Design the foot on which a 64 kg drone stands in fields and on hard yards. It sits on a straight 25 mm aluminium tube whose axis is 25 mm above ground, and must stay put without a screw. The nearest bend in the tube begins 30 mm from the foot's middle, and the foot has to be threaded on over a bend of 60 mm radius. At the hardest landing one foot takes 470 N. Sun, rain and fertiliser reach it all year; 1,600 are needed annually.

A plain rubber ring does the whole job: it cushions, grips and holds itself. EPDM stands up to sun, ozone and water. The bore is 24.5 mm, so the foot is stretched by 0.5 mm on the tube and needs no fastener, yet it still gives enough to be pushed round the bend.

The tube's height fixes the outside at 50 mm, which leaves 12.5 mm of rubber under the metal. A length of 36 mm keeps the foot on the straight run, 12 mm short of the bend. The outer edges are rounded by 6 mm so that they don't catch when the aircraft slides on landing. Two grooves, 2.5 mm deep, run round the outside. It is moulded across its axis, with a core pin for the bore.

The model, in CadQuery:

```python
"""Foot. z runs along the tube, which lies level on the aircraft; the origin is the foot's middle."""

import cadquery as cq

LEG_D = 25
FOOT_D = 50
FOOT_L = 36

r, half = FOOT_D / 2, FOOT_L / 2
grooves = [c for z in (-6, 6) for c in ((r, z - 2), (r - 2.5, z - 1), (r - 2.5, z + 1), (r, z + 2))]

foot = (
    cq.Workplane("XZ")
    .polyline([(LEG_D / 2 - 0.25, -half), (r, -half), *grooves, (r, half), (LEG_D / 2 - 0.25, half)])
    .close()
    .revolve(360, (0, 0), (0, 1))
)

# groove bottoms, groove rims, then the outer ends
foot = foot.edges(cq.selectors.RadiusNthSelector(1)).fillet(0.6)
foot = (
    foot.edges("%CIRCLE")
    .filter(lambda e: abs(e.radius() - r) < 1e-3 and abs(e.Center().z) < 10)
    .fillet(0.8)
)
foot = foot.faces("<Z or >Z").edges(cq.selectors.RadiusNthSelector(1)).fillet(6)

result = foot
```
